This panel closes the underside of a rover's chassis, a frame 500 by 380 mm, and keeps it square while stones strike from below; two are needed a year. From its centre, x forward and y left, M4 screws pass up into posts at x ±238.5, y ±178.5 and ±35, and at x 130, y 0, bearing blocks at x ±19, y ±165, a contactor at x -178 and -122, y 135, a mast foot at x -226, y -136 and -160, and two brake resistors, each shedding 100 W, at x 23 and 145, y 92, and mirrored through the centre. Racks at x 72 and -66 (2.9 mm tapping screws at y ±62) drop six cards each, together 60 by 89 mm in plan, downward, a board on standoffs at x -168 ±50, y 10 ±70 has fuses at y 21 reached from below, and each opening has a hatch with two M4 screws 78 mm apart.

Everything here is a hole pattern in one plane, so a flat laser-cut sheet does the job without any forming. Aluminium, 2 mm thick, ties the posts together in shear and spreads the resistors' 200 W, which a plastic or composite panel would hold in.

Three openings of 61.4 x 94 mm let the cards out with 0.7 mm to spare at each side; the one under the fuses is turned by 90°. M4 threads cut in 2 mm would have fewer than three turns, so the hatch screws get clinch nuts in 5.4 mm holes. The board's standoffs are pressed into 4.2 mm holes in the same way. All other screws pass through plain clearance holes.

The front edge runs straight across. Two notches in it, 113 mm wide and 85 deep, would each leave 96 cm² of the underside open to stones, and no neighbour needs to pass there. The sheet is anodised black after cutting.

The model, in build123d:

```python
"""Floor."""

from build123d import *

X = Vector(1, 0, 0)
Z = Vector(0, 0, 1)
BOTH = (-1, 1)
CLEAR = {2.5: 2.9, 3: 3.4, 4: 4.5, 5: 5.5, 6: 6.6}
CLINCH_HOLE = 5.4
LENGTH = 500
WIDTH = 380
FRAME_Z, SKIN, PANEL, POST = 215, 2, 4, 15
POST_X, POST_Y, MIDDLE_POST_Y = LENGTH / 2 - PANEL - POST / 2, WIDTH / 2 - PANEL - POST / 2, 35
POSTS = [Vector(a * POST_X, b * y, 0) for a in BOTH for b in BOTH for y in (POST_Y, MIDDLE_POST_Y)]
PIVOT_BLOCK = 42
PIVOT_POST_X = 19
BAR_X = 130
SKIN_SCREWS = POSTS + [Vector(a * PIVOT_POST_X, b * (WIDTH / 2 - PANEL - PIVOT_BLOCK / 2), 0) for a in BOTH for b in BOTH] + [Vector(BAR_X, 0, 0)]
MAST_AT = Vector(-226, -148, 0)
MAST_FOOT_SCREWS = [Vector(0, b * 12, 0) for b in BOTH]
RACKS = (72, -66)
RACK_HALF = 56
RACK_SCREWS, BACKPLANE_SCREWS = ([Vector(0, b * (RACK_HALF + out), 0) for b in BOTH] for out in (6, -4))
BOARD_AT = Vector(-168, 10, FRAME_Z + 18)
BOARD_SIZE = (110, 150)
BOARD_INSET = 5
BOARD_HOLES = [Vector(a * (BOARD_SIZE[0] / 2 - BOARD_INSET), b * (BOARD_SIZE[1] / 2 - BOARD_INSET), 0) for a in BOTH for b in BOTH]
HATCH_OPENING = (61.4, 94)
HATCH_SCREWS = [Vector(a * 39, 0, 0) for a in BOTH]
HATCHES = [Pos(x, 0, 0) for x in RACKS] + [Pos(BOARD_AT.X, BOARD_AT.Y + 11, 0) * Rot(0, 0, 90)]
CONTACTOR_AT, CONTACTOR_SCREWS = Vector(-150, 135, FRAME_Z), [Vector(a * 28, 0, 0) for a in BOTH]
CHOPPERS = [Vector(a * 84, a * 92, FRAME_Z) for a in (1, -1)]
CHOPPER_SCREWS = [Vector(a * 61, 0, 0) for a in BOTH]


def facing(at, way, along=None):
    """A place whose z points along way."""
    return Location(Plane(Vector(at), x_dir=along, z_dir=way))


def boss(d, spots, way, length, mode=Mode.ADD):
    with Locations(*[facing(spot, way) for spot in (spots if isinstance(spots, list) else [spots])]):
        Cylinder(d / 2, length, align=(Align.CENTER, Align.CENTER, Align.MIN), mode=mode)


def hole(d, spots, way, depth):
    boss(d, spots, way, depth, Mode.SUBTRACT)


def floor_spots(at, spots):
    return [Vector(at.X + spot.X, at.Y + spot.Y, 0) for spot in spots]


def hatch_nuts():
    return [(hatch * Location(spot)).position for hatch in HATCHES for spot in HATCH_SCREWS]


with BuildPart() as floor:
    with BuildSketch():
        RectangleRounded(LENGTH, WIDTH, 2)
    extrude(amount=SKIN)
    hole(CLEAR[4], SKIN_SCREWS, Z, SKIN)
    hole(CLEAR[4], floor_spots(CONTACTOR_AT, CONTACTOR_SCREWS) + floor_spots(MAST_AT, MAST_FOOT_SCREWS) + [spot for at in CHOPPERS for spot in floor_spots(at, CHOPPER_SCREWS)], Z, SKIN)
    with BuildSketch():
        with Locations(*HATCHES):
            RectangleRounded(*HATCH_OPENING, 2)
    extrude(amount=SKIN, mode=Mode.SUBTRACT)
    hole(CLINCH_HOLE, hatch_nuts(), Z, SKIN)
    hole(CLEAR[3], [spot + X * x for x in RACKS for spot in RACK_SCREWS], Z, SKIN)
    hole(4.2, floor_spots(BOARD_AT, BOARD_HOLES), Z, SKIN)  # clinch standoffs M3

result = floor.part
```
